- Turning shaft of a small robot wheel. It locates the wheel but doesn't drive it.
- Zero is the inner face of the steel bush that carries the wheel. The bush's bore is 6 mm H7 and runs from −4.8 to 0. Its inner end has a chamfer 0.2 mm wide and 0.3 mm deep. This joint alone keeps the wheel on.
- Two bearings with 5 mm bores: inner rings, 7.6 mm outside with 0.2 mm corners, from 0.7 to 4.7 and from 13.7 to 17.7 mm.
- A 5 × 0.6 circlip backs the upper ring.
- Take-off hub: 4 mm bore from 25.4 mm, 3.5 mm over a D-flat from 33.2 mm, 3.2 mm E-clip groove at 36.3 mm, tip at 40.4 mm.
- Worst bending is 3.96 N·m at the lower bearing, with 100 N along the axis.
- Damp air and mop water reach the outer end. 200,000 a year.

Bending decides the material. At the 5 mm journal's root, 32 × 3,960 N·mm / (π × 5³) is about 320 MPa, and a sharp corner raises that. Hardened 420 stainless has ample strength and resists the mop water.

- Turning from 7.5 mm bar would cut away over half the metal along the journal. Heading forms the collar from thinner wire and leaves stock for grinding.
- The collar is 7.5 mm across and 0.7 mm long. One face stops the press into the bush; the other carries the lower inner ring without touching its seal.
- The seat is 6.03 mm, up to 0.030 mm tight in the bush. A shallow cone at its end spreads the softer steel instead of shaving it.
- Fillets of 0.15 mm stay inside the lower ring's 0.2 mm corner and the bush's chamfer.
- The circlip's groove lies beyond the upper bearing, where the wheel's load no longer bends the shaft.

The model, in OpenSCAD:

```openscad
// Shaft. The flat faces +X. The brief's zero, the bush's inner face, lies at z = 0.8 here.

$fn = 96;
eps = 0.01;

CUP_T = 1.2;
CUP_Z0 = 1.2;
DISH_H = 1.6;  // the wheel's steel cup, which holds the bush, has the middle of its floor dished outward by this
DISH_Z0 = CUP_Z0 - DISH_H;
DISH_Z1 = DISH_Z0 + CUP_T;
LEAD_IN = 0.3;
BEARING_W = 4;
BEARING_LOW_Z = 1.5;
BEARING_TOP_Z = 14.5;
CIRCLIP_T = 0.6;  // DIN 471 5 x 0.6
CIRCLIP_GROOVE_D = 4.8;
CIRCLIP_GROOVE_W = 0.7;
CIRCLIP_Z = BEARING_TOP_Z + BEARING_W;  // it only backs up the pressed inner rings, so the stack needs no shim
CIRCLIP_PLAY = 0.1;  // the groove's far flank stands this much over the clip
BUSH_Z0 = -4;
BUSH_BORE = 6;
JOURNAL_D = 5.005;  // for 695, k5
SHAFT_SEAT_D = BUSH_BORE + 0.03;  // press fit, ground h6 for the bush's H7 bore: it alone keeps the wheel on the shaft
SHAFT_LEAD_IN = 0.1;  // a side: a shallow cone, which spreads the soft bush and doesn't shave it
SHAFT_COLLAR_D = 7.5;  // it stops the press on one side, and carries the lower bearing on the other
SHAFT_FILLET = 0.15;
SHAFT_END_D = 4;
SHOULDER_Z = 26.2;
FLAT_Z = 34;
FLAT_R = 1.5;
CLIP_GROOVE_D = 3.2;  // for an E-clip DIN 6799 3.2
CLIP_GROOVE_W = 0.65;
CLIP_GROOVE_Z = 37.1;
TIP_Z = 41.2;
TIP_CHAMFER = 0.2;

seat = SHAFT_SEAT_D / 2;
collar = SHAFT_COLLAR_D / 2;
journal = JOURNAL_D / 2;
end = SHAFT_END_D / 2;

// Points of a fillet's arc about (r, z), from angle a0 to a1.
function arc(r, z, a0, a1, steps = 12) =
    [for (i = [0:steps])
        let (a = a0 + (a1 - a0) * i / steps)
        [r + SHAFT_FILLET * cos(a), z + SHAFT_FILLET * sin(a)]];

// The section to revolve about Z, through (r, z) points.
module half_section() {
    polygon(concat(
        [[0, BUSH_Z0], [seat - SHAFT_LEAD_IN, BUSH_Z0], [seat, BUSH_Z0 + LEAD_IN]],
        arc(seat + SHAFT_FILLET, DISH_Z1 - SHAFT_FILLET, 180, 90),
        [[collar, DISH_Z1], [collar, BEARING_LOW_Z]],
        arc(journal + SHAFT_FILLET, BEARING_LOW_Z + SHAFT_FILLET, 270, 180),
        [[journal, SHOULDER_Z - LEAD_IN], [journal - LEAD_IN, SHOULDER_Z], [end, SHOULDER_Z],
         [end, TIP_Z - TIP_CHAMFER], [end - TIP_CHAMFER, TIP_Z], [0, TIP_Z]]
    ));
}

module shaft() {
    difference() {
        rotate_extrude()
            difference() {
                half_section();
                translate([CIRCLIP_GROOVE_D / 2, CIRCLIP_Z + CIRCLIP_T + CIRCLIP_PLAY - CIRCLIP_GROOVE_W])
                    square([1, CIRCLIP_GROOVE_W]);
                translate([CLIP_GROOVE_D / 2, CLIP_GROOVE_Z])
                    square([1, CLIP_GROOVE_W]);
            }
        // the flat
        translate([FLAT_R, -SHAFT_END_D / 2, FLAT_Z])
            cube([SHAFT_END_D, SHAFT_END_D, TIP_Z - FLAT_Z + eps]);
    }
}

shaft();
```
